We need a mount that carries a small linear actuator on top of a round water nozzle. Origin: the nozzle's axis, y up, z along the jet from the actuator's mounting face.

1. Nozzle body: aluminium cylinder of 82 diameter, free from z = −1 to z = 24. Its wall is 11 thick with water inside, and may be drilled 8 deep.
2. Actuator: a foot 20 wide and 6 thick lies behind z = 0, with two 5.3 holes at x = ±5, y = 54. Ahead of z = 0 the actuator's underside slopes from x = 6, y = 62.8 to x = −28, y = 53.8.
3. The actuator pushes or pulls along z with up to 510 N, at x = −32, y = 70.
4. The mount must go on from above, with the nozzle assembled.
5. Outdoors, wet. 300 a year.

The shape is one outline with a constant width, so it is milled from 6061 plate, then tumbled and anodised.

A band 7 thick and 18 wide hugs the nozzle body over 170°. That is just under half the circle, so it drops on from above. Four countersunk M4 holes point at the axis, at 25°, 60°, 120° and 155°. Spread this wide, the screws resist the tilt from the actuator's offset push; its direct share is 510 / 4 = 128 N each. The screws need only short blind threads in the body, clear of the water.

On top stands a block 20 wide, as wide as the actuator's foot. Its rear face takes two M5 threads, 9.5 deep, so the actuator comes off without disturbing the saddle. The block's top is at y = 58.3. At its left corner that leaves about 0.2 under the sloping actuator. Fillets of 3.5 carry the block's load into the band.

The part in build123d (millimetres):

```python
"""Actuator saddle. Axes as in the brief, but the actuator's mounting face, the brief's z = 0, lies at z = 184 here."""

import math
from build123d import *

UP = (0, 0, 1)
NH_D = 77.9
PITCH = {3: 0.5, 4: 0.7, 5: 0.8, 6: 1, 8: 1.25, 10: 1.5, 12: 1, 20: 1, 25: 1.5, 32: 1, 51: 1, 76: 1.5, NH_D: 3.387}


def polar(r, angle, *z):
    return (r * math.cos(math.radians(angle)), r * math.sin(math.radians(angle)), *z)


def drilled(at, along, d, depth, **more):
    return {"at": at, "along": along, "d": d, "depth": depth, **more}


def tapped(at, along, m, thread, depth=None, pitch=None):
    pitch = pitch or PITCH[m]
    return drilled(at, along, round(m - pitch + 0.01, 1), depth or thread + 2 * pitch, tap=m, tap_depth=thread, pitch=pitch)


def radial(r, angle, z):
    """The mouth and the direction of a hole that points at the z axis."""
    return polar(r, angle, z), polar(-1, angle, 0)


BASE_R = 41
SADDLE_Z0, SADDLE_Z1, SADDLE_R, SADDLE_SPAN, SADDLE_ANGLES = 184, 202, 48, 170, (25, 60, 120, 155)
SADDLE_Z = (SADDLE_Z0 + SADDLE_Z1) / 2
FOOT_W, FOOT_TOP, FOOT_BOLTS = 20, 58.3, [(x, 54) for x in (-5, 5)]
SADDLE_HOLES = [drilled(*radial(SADDLE_R, a, SADDLE_Z), 4.5, 8, countersink=9) for a in SADDLE_ANGLES]
SADDLE_TAPS = [tapped((x, y, SADDLE_Z0), UP, 5, 9.5) for x, y in FOOT_BOLTS]


def section(points, plane=Plane.XZ):
    with BuildSketch(plane) as sketch:
        with BuildLine():
            for a, b in zip(points, [*points[1:], points[0]]):
                if len(b) == 3:
                    RadiusArc(a[:2], b[:2], b[2])
                else:
                    Line(a[:2], b)
        make_face()
    return sketch.sketch


def drill(holes):
    for hole in holes:
        r, deep = hole.get("ream", hole["d"]) / 2, hole["depth"]
        mouth = [(r, -1)]
        if "tap" in hole:
            mouth = [(hole["tap"] / 2, -1), (hole["tap"] / 2, hole["tap_depth"]), *[(r, hole["tap_depth"])] * (hole["tap_depth"] < deep)]
        if "countersink" in hole:
            mouth = [(hole["countersink"] / 2, 0), (r, hole["countersink"] / 2 - r)]
        plane = Plane(hole["at"], z_dir=hole["along"])
        points = [(0, mouth[0][1]), *mouth, (r, deep), (0, deep + (0 if hole.get("flat") else 0.6 * r))]
        revolve(section(points, Plane(hole["at"], x_dir=plane.x_dir, z_dir=-plane.y_dir)), Axis(hole["at"], hole["along"]), mode=Mode.SUBTRACT)


def slab(sketch, z0, z1, mode=Mode.ADD):
    extrude(sketch.moved(Pos(0, 0, z0)), z1 - z0, dir=UP, mode=mode)


def saddle_outline():
    with BuildSketch() as sketch:
        Circle(SADDLE_R)
        with Locations((0, FOOT_TOP / 2)):
            Rectangle(FOOT_W, FOOT_TOP)
        fillet([v for v in sketch.vertices() if 40 < v.Y < SADDLE_R], 3.5)
        Circle(BASE_R, mode=Mode.SUBTRACT)
        Polygon((0, 0), polar(100, 90 - SADDLE_SPAN / 2), (0, 200), polar(100, 90 + SADDLE_SPAN / 2), align=None, mode=Mode.INTERSECT)
    return sketch.sketch


with BuildPart() as saddle:
    slab(saddle_outline(), SADDLE_Z0, SADDLE_Z1)
    drill(SADDLE_HOLES + SADDLE_TAPS)

result = saddle.part
```
